This housing tilts in a robot's wrist and carries the last motor, its reducer and the tool. Datum: tilt axis y crosses tool axis x.

- Sides, y = ±80: hubs with 100 mm spigots, 4 mm long, and eight M10 on an 81 mm circle. At +y, four 10 mm dowels share that circle. Cables enter through the −y hub. The +y hub is hollow too, but capped at its far end.
- Front, x = 128: oil-filled reducer, 183 mm flange, 148 mm spigot, sixteen M8 on 166 mm.
- Motor: face at x = 66, 80 mm spigot, 100 mm square, four M6 on 115 mm. It is fitted from behind, its screws with sealing thread locker.
- Rear cover: x = −62, M5 at y = ±68, z = ±42.
- Gauge pins, to set the tilt and tool axes to zero: 5 mm reamed holes, 6 mm deep, from below at x = 0, y = −48, z = −66 and at x = 119, y = 0, z = −93.
- Fork: cheeks 168 mm apart round the axis, out to a radius of 88 mm, and 194 mm apart where the front swings.
- Stop pads strike at z = ±70, x = 78 to 128, y = 63 to 81, with 23 kN.

Tilting torque peaks at 2.4 kN m. Water gets in. 300 a year.

Five machined faces must stay true to each other round a hollow middle, so I make one cored sand casting. Ductile iron takes the threads, the dowels and the blows on the stops.

A box-shaped body holds the motor in a 108 mm room, and a round front holds the reducer. Between them a 14 mm wall carries the motor. The space in front of that wall is the oil room, with an M20 plug on top. The motor's M6 holes open into it, and the thread locker seals them. Cast at its finished height of z = 88, the plug's boss might not clean up on its sealing face, so it is cast 3 mm higher, to z = 91. The face is cut 32 mm across; at 28, a 1 mm lip would stay round it.

The dowels carry the drive: 2,400 / (4 × 0.0405 m) = 14.8 kN each at the peak. The screws only clamp.

A 54 mm cross bore lets the cables in from the side, and a groove inside gives the motor's leads room as it slides home. For the stops, a block 140 mm high and 44 wide is cast onto the front. It meets the pads flat. Four 8 mm holes, above and below, drain the motor's room when either of those sides is down; with −y down it drains through the cable hub. All four lie at y = +46, drilled 26 mm deep from z = ±66, so that they drain it with +y down as well: at y = 0, they would leave water 50 mm deep round the motor. The cross bore ends in the room and leaves the +y wall closed, or water would fill the capped hub. The eight M10 holes still go through that wall, so their screws go in with sealing thread locker too. No more than 4 mm stays on that side, but for 17 mm in the narrow groove that is cut round the motor's face.

The model, in FreeCAD:

```python
"""Tilt housing."""

import math
import FreeCAD as App
import Part
from FreeCAD import Vector

X, Y, Z = Vector(1, 0, 0), Vector(0, 1, 0), Vector(0, 0, 1)
HERE = App.Placement()


def at(point, way=Z, across=None):
    """A place at that point, with its z along way."""
    across = across or (Y if abs(way.x) > 0.9 else X)
    return App.Placement(Vector(*point), App.Rotation(across, way.cross(across), way, "ZXY"))


def pos(x, y, z):
    return App.Placement(Vector(x, y, z), App.Rotation())


def polar(radius, angle):
    return radius * math.cos(math.radians(angle)), radius * math.sin(math.radians(angle))


def ring(diameter, count, start=0):
    return [polar(diameter / 2, start + 360 * k / count) for k in range(count)]


def spots(place, points, z=0):
    return [place * pos(x, y, z) for x, y in points]


def section(points, up=Z):
    """A face in the plane of X and up through points (x, y); a third number rounds that corner."""
    ends = []
    for before, point, after in zip(points[-1:] + points[:-1], points, points[1:] + points[:1]):
        corner = X * point[0] + up * point[1]
        if len(point) == 2:
            ends.append((corner,))
            continue
        back, on = ((X * p[0] + up * p[1] - corner).normalize() for p in (before, after))
        half = back.getAngle(on) / 2
        leg, rise = point[2] / math.tan(half), point[2] / math.sin(half) - point[2]
        ends.append((corner + back * leg, corner + (back + on).normalize() * rise, corner + on * leg))
    edges = []
    for end, after in zip(ends, ends[1:] + ends[:1]):
        if len(end) == 3:
            edges.append(Part.Arc(*end).toShape())
        edges.append(Part.makeLine(end[-1], after[0]))
    return Part.Face(Part.Wire(edges))


def oblong(x0, x1, y0, y1, r):
    return section([(x0, y0, r), (x1, y0, r), (x1, y1, r), (x0, y1, r)], Y)


def pad(outline, z0, z1, edge=0, place=HERE):
    """An outline drawn from z0 to z1; its edges are rounded by edge at z1."""
    solid = outline.translated(Vector(0, 0, z0)).extrude(Vector(0, 0, z1 - z0))
    if edge:
        solid = solid.makeFillet(edge, [e for e in solid.Edges if all(abs(v.Z - z1) < 0.001 for v in e.Vertexes)])
    return solid.transformed(place.toMatrix())


def turned(points, place=HERE):
    return section(points).revolve(Vector(0, 0, 0), Z, 360).transformed(place.toMatrix())


def rod(d, z0, z1, place=HERE):
    return Part.makeCylinder(d / 2, z1 - z0, Vector(0, 0, z0)).transformed(place.toMatrix())


def boss(place, d, length, top=0, draft=6, edge=2):
    """A cast boss, d across at its face, that reaches back into the wall."""
    return turned([(0, -length), (d / 2 + (length + top) * math.tan(math.radians(draft)), -length), (d / 2, top, edge), (0, top)], place)


STOCK = 3  # on the faces of a casting that are machined
LEAD = 0.8  # lead-in chamfer of a seat
PITCH = {5: 0.8, 8: 1.25}
ZERO_SEAT = (5, 6)  # diameter and depth

# AC servo motor 100
SMALL_CIRCLE = 115
SMALL_SPIGOT = 80
SMALL_MOTOR_GAP = 38

# cycloidal reducer 60N, 600 N m
REDUCER_SPIGOT = 148
REDUCER_NOSE = 26
REDUCER_FLANGE = 18
REDUCER_LENGTH = 68
REDUCER_CIRCLE = 166
REDUCER_BOLTS = 16

AXIS_6 = at((172, 0, 0), X, -Y)  # on the tilt housing
WHEEL_HOLES = ring(81, 12)
WHEEL_DOWELS = WHEEL_HOLES[::3]  # 10 mm, hardened: they carry the torque, with 15 kN each at its peak
WHEEL_SCREWS = [hole for hole in WHEEL_HOLES if hole not in WHEEL_DOWELS]  # M10
MAIN_BEARING_D = 100
PLUG_D = 20  # DIN 908 M20x1.5
STOP_RADIUS, STOP_LENGTH, STOP_STRIKER = 103, 50, 140  # the pad's middle and length; the striker's thickness
ALONG = at((0, 0, 0), X)
DRAIN_D = 8
TILT_HALF, TILT_REAR = 80, -62
TILT_OUTLINE = oblong(-77, 77, -66, 66, 20)
MOTOR_6 = AXIS_6 * pos(0, 0, -REDUCER_LENGTH - SMALL_MOTOR_GAP)
TILT_FACE = AXIS_6 * pos(0, 0, -REDUCER_NOSE - REDUCER_FLANGE)
TILT_SIDES = [at((0, TILT_HALF, 0), Y, -X), at((0, -TILT_HALF, 0), -Y)]
TILT_BACK = at((TILT_REAR, 0, 0), -X)
TILT_COVER_SCREWS = [(y, z) for y in (-68, 68) for z in (-42, 42)]
TILT_PLUG = at((96, 0, 88))


def seat(place, d, depth):
    """A bore with a lead-in chamfer."""
    r, over = d / 2, STOCK + 1
    return turned([(0, -depth), (r, -depth), (r, -LEAD), (r + LEAD, 0), (r + LEAD, over), (0, over)], place)


def drill_point(d, depth):
    return [(d / 2, -depth), (0, -depth - 0.3 * d)]


def bores(places, d, depth):
    """Drilled holes."""
    return [turned([(0, 0.5), (d / 2, 0.5), *drill_point(d, depth)], place) for place in places]


def reams(places, d, depth):
    """H7"""
    return bores(places, d, depth + 1)


def taps(places, d, depth, through=False):
    if through:
        floor = [(0, -depth)]
    else:
        pitch = PITCH[d]
        floor = [((d - pitch) / 2, -depth), *drill_point(d - pitch, depth + 2 * pitch)]
    return [turned([(0, 0.5), (d / 2, 0.5), (d / 2, -depth), *floor], place) for place in places]


def striker():
    outline = oblong(STOP_RADIUS - STOP_LENGTH / 2 - 3, STOP_RADIUS + STOP_LENGTH / 2 + 3, -STOP_STRIKER / 2, STOP_STRIKER / 2, 4)
    return pad(outline, -36, -TILT_HALF, edge=1, place=at((0, 0, 0), -Y))


def tilt_housing_skin():
    face = TILT_FACE.Base.x + STOCK
    skin = pad(TILT_OUTLINE, TILT_REAR - STOCK, 100, place=ALONG)
    skin = skin.fuse(turned([(0, 30), (64, 30), (80, 56, 20), (81, 104, 4), (93, 108, 3), (93, face), (0, face)], ALONG * App.Placement(Vector(0, 0, 0), App.Rotation(Z, -90))))
    for side in TILT_SIDES:
        skin = skin.fuse(boss(side, 118, 12, STOCK))
    skin = skin.fuse(boss(TILT_PLUG, 30, 16, STOCK))
    skin = skin.fuse(striker())
    return skin.removeSplitter()


def tilt_housing_room():
    motor = MOTOR_6.Base.x
    room = pad(oblong(-54, 54, -54, 54, 14), -110, motor - STOCK, place=ALONG)
    room = room.fuse(turned([(0, 50), (36, 50), (36, motor + 14), (70, motor + 14, 4), (70, 170), (0, 170)], ALONG))
    room = room.fuse(rod(54, -120, 0, at((0, 0, 0), Y)))  # the cables' way in; the +y wall stays closed, to keep water out of its capped hub
    room = room.fuse(pad(oblong(-68, -40, -13, 13, 6), -110, 0, place=ALONG))  # the motor's leads slide in along this groove
    return room.removeSplitter()


housing = tilt_housing_skin().cut(tilt_housing_room())

# faces, then seats, then holes
housing = housing.cut([
    rod(220, 0, STOCK + 1, TILT_FACE),
    rod(134, 0, STOCK + 1, at(MOTOR_6.Base, -X)),
    pad(oblong(-90, 90, -80, 80, 10), 0, STOCK + 1, place=TILT_BACK),
    *(rod(126, 0, STOCK + 1, side) for side in TILT_SIDES),
    rod(32, 0, 8, TILT_PLUG),
])
housing = housing.cut([
    seat(TILT_FACE, REDUCER_SPIGOT, 18),
    seat(MOTOR_6 * pos(0, 0, 14), SMALL_SPIGOT, 18),
    *(seat(side, MAIN_BEARING_D, 4) for side in TILT_SIDES),
])
housing = housing.cut([
    *taps(spots(TILT_FACE, ring(REDUCER_CIRCLE, REDUCER_BOLTS, 180 / REDUCER_BOLTS)), 8, 14),
    *taps(spots(MOTOR_6, ring(SMALL_CIRCLE, 4, 45), 14), 6, 15, through=True),
    *taps([place for side in TILT_SIDES for place in spots(side, WHEEL_SCREWS, -4)], 10, 23, through=True),
    *taps(spots(TILT_BACK, TILT_COVER_SCREWS), 5, 10),
    *reams(spots(TILT_SIDES[0], WHEEL_DOWELS, -4), 10, 14),
    *reams([at((0, -48, -66), -Z), at((119, 0, -93), -Z)], *ZERO_SEAT),
    *taps([TILT_PLUG], PLUG_D, 20, through=True),
    *bores([at((x, 46, side * 66), Z * side) for x in (-45, 52) for side in (1, -1)], DRAIN_D, 26),  # beside the closed +y wall: they drain the room with that side down too
])

result = housing
Part.show(result)
```
